Below an incubator's door, a panel closes the front of the space that holds the mains parts, between side panels 478 mm apart and from the base's upper face at z 27 mm above the bench to the front frame at z 105. It is fixed to the base at x ±203 mm from the centreline, 19 mm behind the front, and must clear the base's side flanges, which rise to z 40, and foot nuts 17 mm across flats at x ±223.5, y 19; a deck edge 31 mm behind the front can back its top. The panel carries a door switch with a 23 x 13 mm nose at x 0, z 80 and screws 41 mm apart, an M10 sample port at x 163, z 44, and two snap-in plugs for 5.4 mm holes at x ±222, z 66, is touched by users and so needs a protective earth, and is made 3,000 times a year.

Mains parts lie behind this panel, so it has to stay put when pushed and be safely earthed. It is 1 mm DC01 steel, laser cut, folded and powder coated.

The lower flange is 28 mm deep and lies on the base, with two screws down through it. Toothed washers under their heads bite through the paint and earth the panel. The flange is cut back 28 mm at each end to pass the foot nuts.

The upper return is 30.5 mm deep, 0.5 mm short of the deck, which stops it when someone pushes. Two 10 mm holes in it let the driver down to the screws; the front frame then covers them.

The 12 mm side flanges begin 14 mm above the panel's lower edge, 1 mm clear of the base's flanges. The switch has a 24 x 14 mm window, 0.5 mm clear all round, and the sample port a 10.3 mm hole.

The model, in CadQuery:

```python
"""Kick panel."""

import cadquery as cq

SHEET = 1
BASE = 2
HALF = 240
BOTTOM = 25
INSIDE = HALF - SHEET
FIT = 0.25  # a side, round a painted panel that slides into another
NESTED = 2 * (INSIDE - FIT)
SEAM = 105
FRAME_RETURN = 30
CLEAR = 4.8
CLINCH = 5.4
SWITCH_Z = 80
SAMPLE_PORT = (163, 44)

SIDES = (-1, 1)
KICK_SCREWS = [(s * 203, 19) for s in SIDES]
FRONT_PLUGS = [(s * 222, 66) for s in SIDES]
SWITCH_SCREWS = [(s * 41 / 2, SWITCH_Z) for s in SIDES]
ROOT = 2.5 * SHEET  # width of the strip that each bend takes up


def flange(origin, outward, normal, depth, length):
    """Sheet bent rearward at an inside radius of one thickness, centred along its edge."""
    t = SHEET
    return (
        cq.Workplane(cq.Plane(origin, outward, normal))
        .moveTo(-ROOT, 0)
        .lineTo(-2 * t, 0)
        .tangentArcPoint((0, 2 * t), relative=False)
        .lineTo(0, depth)
        .lineTo(-t, depth)
        .lineTo(-t, 2 * t)
        .tangentArcPoint((-2 * t, t), relative=False)
        .lineTo(-ROOT, t)
        .close()
        .extrude(length / 2, both=True)
    )


def holes(plane, z, places, d, reach=4):
    return (
        cq.Workplane(plane, origin=(0, 0, z))
        .pushPoints(places)
        .circle(d / 2)
        .extrude(reach, both=True)
    )


low = BOTTOM + BASE
edge = NESTED / 2
side_low, side_high = low + 14, SEAM - ROOT  # ends of the side flanges
low_end = edge - 28  # end of the bottom flange

# Flat front, with its bend strips and corner reliefs left out
outline = [
    (low_end + ROOT, low + ROOT),
    (low_end + ROOT, low),
    (edge, low),
    (edge, side_low - ROOT),
    (edge - ROOT, side_low - ROOT),
    (edge - ROOT, SEAM - ROOT),
]
kick = (
    cq.Workplane("XZ")
    .polyline(outline + [(-x, z) for x, z in reversed(outline)])
    .close()
    .extrude(-SHEET)
)

for s in SIDES:
    kick = kick.union(
        flange((s * edge, 0, (side_low + side_high) / 2), (s, 0, 0), (0, 0, s), 12, side_high - side_low)
    )
kick = kick.union(
    flange((0, 0, SEAM), (0, 0, 1), (-1, 0, 0), FRAME_RETURN + 0.5, NESTED - 2 * ROOT)
)  # the deck backs its top
kick = kick.union(flange((0, 0, low), (0, 0, -1), (1, 0, 0), 28, 2 * low_end))

kick = (
    kick.cut(holes("XY", SEAM, KICK_SCREWS, 10))  # for the driver
    .cut(cq.Workplane("XZ").center(0, SWITCH_Z).rect(24, 14).extrude(4, both=True))
    .cut(holes("XY", low, KICK_SCREWS, CLEAR))
    .cut(holes("XZ", 0, SWITCH_SCREWS, CLEAR))
    .cut(holes("XZ", 0, FRONT_PLUGS, CLINCH))
    .cut(holes("XZ", 0, [SAMPLE_PORT], 10.3))
)

result = kick
```
